A lidar of 110 g has to be fixed on top of a robot's shell, but the shell curls in under its front screws, so no driver reaches them there. An adapter is needed that goes on the lidar first, on the bench.

- Lidar: flat underside 55.6 mm square, four M2.5 threads on a 43 mm square about its centre, at most 4 mm deep. M2.5 x 6 screws are in stock, with heads 5 mm across and 2.1 high.
- Shell: a pocket 49.6 mm square and 7 mm deep below the lidar's underside. Its floor is a bridge 20 mm wide, running left to right under the lidar's centre, and it is open in front and behind.
- Two M3 screws come up through the bridge, 13 mm left and right of the centre, and stand 6 mm out of it.
- The lidar must sit level on the shell's rim.
- Indoors, 100 a year.

Two screw patterns have to be joined within 7 mm of height. The shoe is a plate 49 mm square and 3 mm thick, with a bar 20 mm wide across its middle that reaches 6.8 mm down, 0.2 mm short of the bridge. A bar of the full 7 mm would leave no play in height: printed 0.1 mm too high, it would lift the lidar off the shell's rim. With the gap, the lidar rests on the rim and the M3 screws draw it down there.

Through 3 mm of plate, the M2.5 x 6 screws enter the lidar by 3 mm, inside its 4 mm limit. Their 2.1 mm heads lie beside the bar, in the 4 mm that the plate leaves free below.

The bar holds two M3 nuts in wells that open upward, over 3 mm floors. The lidar covers the wells, and the screws from below pull the nuts onto their floors.

PETG, printed upside down, puts the lidar's seat on the bed and so makes it flat. The lower edges have a 0.8 mm chamfer that leads the bar into the pocket.

The part in CadQuery (millimetres):

```python
"""Lidar shoe. The shell curls in under the lidar's front screws, so the lidar is screwed to this shoe on the bench, and the shoe to the shell on their middle line."""

import math
import cadquery as cq

M2_5_HOLE = 2.9
M3_HOLE = 3.4
NUTS = {3: (5.5, 2.4), 4: (7, 3.2)}  # ISO 4032: across flats, high
NUT_PLAY = 0.2
LEAD_IN = 0.8
NUT_FLOOR = 3
LIDAR_PITCH = 43
SHOE_W = 49
SHOE_R = 2.7
SHOE_T = 3
SHOE_H = 6.8  # 0.2 less than the pocket's depth, so that the lidar rests on the shell's rim
SHOE_BAR = 20
SHOE_SCREW_X = 13


def mirrored(points, both=True):
    """The points with their mirror images left and right, and if both, front and rear too."""
    return sorted({(i * x, j * y) for x, y in points for i in (1, -1) for j in ((1, -1) if both else (1,))})


LIDAR_SCREWS = mirrored([(LIDAR_PITCH / 2, LIDAR_PITCH / 2)])
SHOE_SCREWS = mirrored([(SHOE_SCREW_X, 0)])


def nut_well(size, depth):
    flats = NUTS[size][0] + NUT_PLAY
    mouth = flats + LEAD_IN * math.tan(math.radians(40))
    corners = 1 / math.cos(math.radians(30))  # across corners, per across flats
    lead_in = (
        cq.Workplane("XY", origin=(0, 0, depth - LEAD_IN / 2))
        .polygon(6, flats * corners)
        .workplane(offset=LEAD_IN / 2)
        .polygon(6, mouth * corners)
        .loft()
    )
    return cq.Workplane("XY").polygon(6, flats * corners).extrude(depth).union(lead_in)


bar = (
    cq.Workplane("XY")
    .box(SHOE_W, SHOE_BAR, SHOE_H)
    .translate((0, 0, -SHOE_H / 2))
    .faces("<Z")
    .edges()
    .chamfer(LEAD_IN)
)

shoe = (
    cq.Workplane("XY")
    .rect(SHOE_W, SHOE_W)
    .extrude(-SHOE_T)
    .edges("|Z")
    .fillet(SHOE_R)
    .union(bar)
)
shoe = shoe.cut(cq.Workplane("XY").pushPoints(LIDAR_SCREWS).circle(M2_5_HOLE / 2).extrude(-SHOE_T))
shoe = shoe.cut(cq.Workplane("XY").pushPoints(SHOE_SCREWS).circle(M3_HOLE / 2).extrude(-SHOE_H))

well = nut_well(3, SHOE_H - NUT_FLOOR)
for x, y in SHOE_SCREWS:
    shoe = shoe.cut(well.translate((x, y, NUT_FLOOR - SHOE_H)))

result = shoe
```
